- Job: closes the underside of a sewer crawler's hull and is taken off to reach the electronics. 100 a year.
- Datum: the hull's flat sole; x across from the middle, y forward from mid-wheelbase.
- Opening to close: x ±53, y −180 to 208, corners of 9 mm radius.
- The sole round it is flat from y −205 to 221. Between y ±135 the hull's cheeks stand down 5 mm beside it at x ±66; the tail plate stands down 4.5 mm at y −205.
- The sole has sixteen M4 threads, 9 mm deep: at x ±60.3 with y −190, −109, −28, 53, 134 and 215, and at x ±22 with y −190 and 215.
- The sole is 33 mm above the floor; keep at least 25 mm free for debris.
- Inside: dry gas at 0.3 bar. Outside: up to 10 m of water, silt, and stones that scrape along.

The plate must seal a long opening against pressure from both sides and offer debris nothing to catch. I mill it from 5 mm 6061 plate, 131.4 mm wide, so that it lies flush between the cheeks and leaves 28 mm to the floor. At the rear, though, it stands 0.5 mm lower than the tail plate, and a square edge there would catch debris when the crawler backs out; a 1 mm chamfer makes a slope of that step. The tail plate's lower corners are rounded by 5 mm, which would bare 2.3 mm of this plate's rear corners, so a larger chamfer, 3 mm high, runs across each. What still shows there faces outward rather than back.

An O-ring groove 2.7 wide and 1.55 deep follows the opening 1.2 mm outside its edge; a 2 mm cord is squeezed by 22%. Sixteen countersunk M4 screws sit outside the groove. The gas pushes with about 0.03 × 110 × 392 = 1,300 N, or 81 N a screw.

A pocket 2 mm deep inside the opening saves 0.2 kg. The 3 mm left there is borne at the opening's edges, 106 mm apart; under 1 bar of water, taken as simply supported, it sees 0.75 × 0.1 × 106²/3² = 94 MPa, which 6061-T6 bears well.

The model, in OpenSCAD:

```openscad
// Belly plate.

$fn = 96;
eps = 0.01;

SIDES = [-1, 1];  // left, right
SCREW = 4;
CLEARANCE = 4.5;

// O-ring face groove, and the land between it and the room it seals
GROOVE_WIDTH = 2.7;
GROOVE_DEPTH = 1.55;
GROOVE_LAND = 1.2;

CORE_HALF = 66;
TUB_HALF = 53;
TAIL_Y = -205;  // the tyres meet a sill before nose or tail does
NOSE_Y = 221;
TUB_Y = [-180, 208];
KEEL_Z = 28;
BELLY_Z = 33;
TUB_R = 9;
BELLY_SCREW_Y = [-190:81:215];
BELLY_SCREWS = [
    for (s = SIDES) each [
        for (y = BELLY_SCREW_Y) [s * 60.3, y],
        for (y = [-190, 215]) [s * 22, y]
    ]
];

BELLY_T = BELLY_Z - KEEL_Z;
BELLY_RECESS = 2;
// along the lower rear edge, and across its corners, there counted from the corner before rounding;
// debris slides off them when the crawler backs out
REAR_BEVEL = 1;
CORNER_BEVEL = 4.2;

// A rectangle from -x to x and from y[0] to y[1], with round corners.
module panel(x, y, radius, grow = 0) {
    offset(r = radius + grow)
        translate([-x + radius, y[0] + radius])
            square([2 * (x - radius), y[1] - y[0] - 2 * radius]);
}

module tub_room(grow = 0) {
    panel(TUB_HALF, TUB_Y, TUB_R, grow);
}

// The O-ring groove round the tub.
module groove() {
    difference() {
        tub_room(GROOVE_LAND + GROOVE_WIDTH);
        tub_room(GROOVE_LAND);
    }
}

// Cuts from the top face down.
module cut(depth) {
    translate([0, 0, -depth])
        linear_extrude(depth + eps)
            children();
}

// A countersunk through hole, with its head at the bottom.
module sunk(screw, depth) {
    head = 1.12 * screw;
    r = CLEARANCE / 2;
    translate([0, 0, -eps]) {
        cylinder(h = head - r + eps, r1 = head + eps, r2 = r);
        cylinder(h = depth + 2 * eps, r = r);
    }
}

module bevel(size) {
    rotate([90, 0, 90])
        linear_extrude(2 * CORE_HALF, center = true)
            polygon([[-size, -size], [2 * size, -size], [-size, 2 * size]]);
}

difference() {
    translate([0, 0, -BELLY_T])
        linear_extrude(BELLY_T)
            panel(CORE_HALF - 0.3, [TAIL_Y + 0.3, NOSE_Y], 3);

    // middle, left, right
    for (b = [[0, REAR_BEVEL], [-1, CORNER_BEVEL], [1, CORNER_BEVEL]])
        translate([b[0] * (CORE_HALF - 0.3), TAIL_Y + 0.3, -BELLY_T])
            rotate([0, 0, 45 * b[0]])
                bevel(b[1]);

    cut(GROOVE_DEPTH) groove();
    cut(BELLY_RECESS) tub_room(-2);

    for (p = BELLY_SCREWS)
        translate([p[0], p[1], -BELLY_T])
            sunk(SCREW, BELLY_T);
}
```
